Two spring balancers hold up part of a robot's arm. Your part is the upper end of each, where spring, eye and guide rod meet; we need 300 a year.

Measure from the eye's centre. The eye is a rod end with an M16 stud that ends at 66, and its jam nut bears on your part at 42. A 16 mm guide rod comes from the other side, with 24 mm of M16 thread, and butts against the stud. The tension spring has 7 mm wire, is 44 outside and 30 inside, and its close-wound end must hold on your part. A rubber bellows covers it all; its cuff has a 46 bore, is 12 wide, and is clamped on.

The pull reaches 1.64 kN and changes with every stroke.

All the mating pieces share one axis, so this is a turned part, in blackened C45. An M16 thread runs right through its 46 mm. The stud takes the first 24 and the guide rod the last 22, and butted together they lock each other.

The spring screws on. The last 23 mm carry a round thread of 34 outside with the wire's pitch of 7. That grips over three coils, each lying 2 deep, and avoids a hook, where tension springs tend to break.

At the eye's end a 46 collar, 12 wide, takes the bellows' cuff. Between the two the plug is necked to 25, so the end coils pass it freely. The neck is the thinnest place: 1,640 N / 290 mm² = 6 MPa.

The model, in CadQuery:

```python
"""Head plug."""

import cadquery as cq

LEAD_IN = 0.8
EYE_16 = dict(bore=16, pitch=2, ball_w=21, eye_w=15, head=42, ball=28.58, reach=66, thread=40, seat=42, nut=(24, 8), edge=0.3)
CUFF_D = 46
CUFF_L = 12
COIL_THREAD = 34
COIL_RELIEF = 25
HEAD_PLUG_OUT = [(CUFF_D, EYE_16["seat"], EYE_16["seat"] + CUFF_L), (COIL_RELIEF, EYE_16["seat"] + CUFF_L, 65), (COIL_THREAD, 65, 88)]
HEAD_PLUG_IN = [(16, EYE_16["seat"], 88)]


def cylinder(d, z0, z1):
    """Round step of diameter d between two heights."""
    return cq.Workplane("XY", origin=(0, 0, z0)).circle(d / 2).extrude(z1 - z0)


cuff, relief, thread = [cylinder(*step) for step in HEAD_PLUG_OUT]
bore = cylinder(*HEAD_PLUG_IN[0])

# The cuff and the thread have both rims broken, the relief between them stays sharp
piece = (
    cuff.edges("%CIRCLE").chamfer(LEAD_IN)
    .union(relief)
    .union(thread.edges("%CIRCLE").chamfer(LEAD_IN))
    .cut(bore)
)

# Lead-in at both mouths of the bore
piece = piece.edges("%CIRCLE").edges(cq.selectors.RadiusNthSelector(0)).chamfer(LEAD_IN)

result = piece
```
